Design the plate that presses a pack of leaf springs onto its seat. A vibratory drive has three packs, each clamped at both ends, so we need 1,200 a year.

The pack is 26 wide and 2.5 thick. Its seat is 18 long, measured along the leaves, and the leaves start to bend exactly at the seat's edge. The plate has to grip up to that same line, because the free length tunes the drive. Two M6 cap screws, 20 long, go through plate and pack into the seat. They sit on its middle line, 12 apart across the leaves, with heads 10 wide and 6 high. Each pulls with about 12,500 N.

The lower end lies in a pocket. Its far wall is 17.5 from the pack's outer face, screw heads included, and its side wall is 15 from the pack's centreline.

The bowl swings 100 times a second. At full swing each pack passes on 6,760 x 0.0035 / 3 = 7.9 N m. That is about the bowl's axis. The pack's two leaves, 1 thick and 41.5 long between the seats, lean 20 degrees, so the twist also bends them edgewise. In the plane of the leaves each clamp has to hold up to 2 x 206,000 x (26³ / 12) x 0.0035 x sin 20° / 41.5 = 17,400 N mm, or about 17 N m.

The screws pull in the middle of the grip, but the pressure is needed at its edge, where the leaves begin to bend. The heads end 4 short of that edge. Under a thin plate the pressure would stay close to the heads, the edge would lift, and the free length would grow with every swing.

So the clamp is a stiff block of C45, 26 x 18 and 6 thick. It covers the whole seat and ends on the same line. With the pack's 2.5 it leaves 20 - 8.5 = 11.5 of each screw for the thread, nearly two diameters. Plate and head together take 12 of the pocket's 17.5, and the width clears the side wall by 2.

The two holes are 6.6, and 2 remains between the heads.

The plates are laser-cut, drilled, tumbled and blackened. Tumbling matters here: it rounds the edge that the leaves bend over, and a sharp one would notch them.

CAD program (build123d, mm):

```python
"""Spring clamp."""

from build123d import *

UP = (0, 0, 1)
HIGH = (Align.CENTER, Align.CENTER, Align.MAX)
SIDES = (-1, 1)
CUT = Mode.SUBTRACT


def about(width, middle=0):
    return middle - width / 2, middle + width / 2


def rectangle(xs, ys, radius=0):
    return [(x, y, radius) if radius else (x, y) for x, y in ((xs[0], ys[0]), (xs[1], ys[0]), (xs[1], ys[1]), (xs[0], ys[1]))]


def seat(x, y, z, out=UP, along=None):
    """Where a screw or fitting bears: its z points out of the work, its x along a slot."""
    return Location(Plane((x, y, z), x_dir=along, z_dir=out))


CLEAR = {3: 3.4, 4: 4.5, 5: 5.5, 6: 6.6, 8: 9, 10: 11, 12: 13.5}
LEAF_W = 26
LEAF_GRIP = 18
CLAMP_T = 6
LEAF_HOLE_X = 6
SPRING_BOLT = 6, 20  # class 12.9 at 15 N m, on dry leaves: the clamp holds 50 N m, over twice what the twist puts on it


def outline(plane, points):
    """A closed sketch through (x, y) or (x, y, corner radius)."""
    with BuildSketch(plane, mode=Mode.PRIVATE) as sketch:
        Polygon(*[point[:2] for point in points], align=None)
        for x, y, radius in (point for point in points if len(point) == 3):
            fillet(sketch.vertices().sort_by_distance((x, y, 0))[0], radius)
    return sketch.sketch


def prism(plane, points, height, mode=Mode.ADD):
    extrude(outline(plane, points), amount=height, dir=plane.z_dir, mode=mode)


def block(xs, ys, zs, mode=Mode.ADD, radius=0, frame=Pos()):
    prism(Plane(frame).offset(min(zs)), rectangle(xs, ys, radius), abs(zs[1] - zs[0]), mode)


def drill(seats, d, depth, mode=CUT):
    with Locations(*seats):
        Cylinder(d / 2, depth, align=HIGH, mode=mode)


length = LEAF_GRIP
thickness = CLAMP_T
holes = [0]

with BuildPart() as strip:
    block(about(LEAF_W), about(length), (0, thickness), radius=1.5)
    drill([seat(s * LEAF_HOLE_X, y, thickness) for y in holes for s in SIDES], CLEAR[SPRING_BOLT[0]], thickness)

result = strip.part
```
